The moving end of a cable drag chain has to be held 27 mm above the sheet-metal roof of a travelling robot head. The roof is 1.2 mm steel with two 3.4 mm holes, 12 mm apart along the direction of travel, and screws can be put in from inside before it is fitted. The chain's end bracket has two holes for M3 countersunk screws directly above them. When the head hits its buffer, chain and cables pull along the travel with an estimated 40 N, about 10 mm above the bracket's seat. 300 are wanted a year, for indoor use.

This is a spacer with threads at both ends, so I mill it from 6061-T6 bar: 25 mm along the travel, 14 across and 27 high. A bent bracket would save little at this number and would sway more.

The long side lies along the pull. The moment at the roof is 40 × 37 = 1.5 N m, and with the block tipping over its far edge the more loaded screw sees only about 70 N. The broad foot also spreads that load over the thin sheet.

Both pairs of M3 threads lie on the same two axes. Each is 8 mm deep, and with the drill's point reaches just under 10 mm, so more than 7 mm of solid metal stays between them and screws from above and below cannot meet. The block is tumbled to break its edges and anodised.

The part in CadQuery (millimetres):

```python
"""Chain block."""

import cadquery as cq


def both(half, middle=0):
    return (middle - half, middle + half)


PITCH = {2.5: 0.45, 3: 0.5, 4: 0.7, 5: 0.8, 6: 1, 8: 1.25}
TAP_DRILL = {2.5: 2.05, 3: 2.5, 4: 3.3, 5: 4.2, 6: 5, 8: 6.8}
CHAIN_BLOCK_H = 27
CHAIN_BOLTS = (20, 32)
CHAIN_BLOCK_BOLTS = both((CHAIN_BOLTS[1] - CHAIN_BOLTS[0]) / 2)


def blind_tapped(m, depth):
    """A thread at its major diameter, with the tap drill and its point below."""
    drill = TAP_DRILL[m]
    drill_depth = depth + 2 * PITCH[m]
    return (
        cq.Workplane("XZ")
        .polyline([
            (0, 0),
            (m / 2, 0),
            (m / 2, -depth),
            (drill / 2, -depth),
            (drill / 2, -drill_depth),
            (0, -drill_depth - 0.3 * drill),
        ])
        .close()
        .revolve(360, (0, 0, 0), (0, 1, 0))
    )


part = cq.Workplane("XY").box(2 * 12.5, 2 * 7, CHAIN_BLOCK_H, centered=(True, True, False))

down = blind_tapped(3, 8)
up = down.rotate((0, 0, 0), (1, 0, 0), 180)
for x in CHAIN_BLOCK_BOLTS:
    part = part.cut(down.translate((x, 0, CHAIN_BLOCK_H)))
    part = part.cut(up.translate((x, 0, 0)))

result = part
```
